- Links an air cylinder's fork to a swinging hook.
- The fork is 16 mm wide over both arms, with an 8 mm gap and 8 mm holes.
- In the gap lies the hook, 6 mm thick, with a slot 8.3 mm wide in which this part slides and turns.
- Force: up to 754 N, reversing, twice a cycle.
- Room beside the fork: 25 mm on the side toward the bar, open on the other.
- It must come out with hand tools when a hook is changed, and must not work loose.
- Damp and wire dust are possible.
- 480 a year: eight in each machine.

The fork's holes fix the diameter at 8 mm. Each shear plane then sees 754 / 2 / 50 = 7.5 MPa, so strength is no issue and I can choose steel for easy turning: 11SMnPb30. At 480 a year it is turned from bar and parted off, complete in one clamping.

A 12 mm head, 2.5 mm thick, stops it on one side. On the other a standard circlip sits in a groove 7.6 mm in diameter and 0.9 mm wide. It comes off with pliers and can't shake loose like a plain split ring. From head to groove is 16.2 mm, and the 0.8 mm thick circlip can shift 0.1 mm in its groove, which gives the 16 mm fork up to 0.3 mm of play.

The shank is turned to 7.96 mm. Zinc plating against damp adds about 0.016 mm to the diameter, and the pin still slides into the 8 mm holes. A 0.5 mm chamfer leads it in.

CAD program (OpenSCAD, mm):

```openscad
// Clevis pin.

$fn = 96;

PIN_D = 8;
PIN_FIT = 0.04;
GROOVE_D = 7.6;  // groove for a DIN 471 circlip
GROOVE_W = 0.9;
PIN_END = 1.6;
CLEVIS = 16;
PIN_HEAD_D = 12;
PIN_HEAD_T = 2.5;
PIN_GRIP = CLEVIS + 0.2;

// The half outline of a journal with its circlip groove and lead-in.
function grooved_end(shoulder, grip) =
    let (
        r = (PIN_D - PIN_FIT) / 2,
        groove = shoulder + grip,
        end = shoulder + grip + GROOVE_W + PIN_END
    )
    [
        [r, shoulder],
        [r, groove],
        [GROOVE_D / 2, groove],
        [GROOVE_D / 2, groove + GROOVE_W],
        [r, groove + GROOVE_W],
        [r, end - 0.5],
        [r - 0.5, end],
        [0, end]
    ];

module clevis_pin() {
    rotate_extrude()
        polygon(concat(
            [
                [0, -PIN_HEAD_T],
                [PIN_HEAD_D / 2, -PIN_HEAD_T],
                [PIN_HEAD_D / 2, 0]
            ],
            grooved_end(0, PIN_GRIP)
        ));
}

clevis_pin();
```
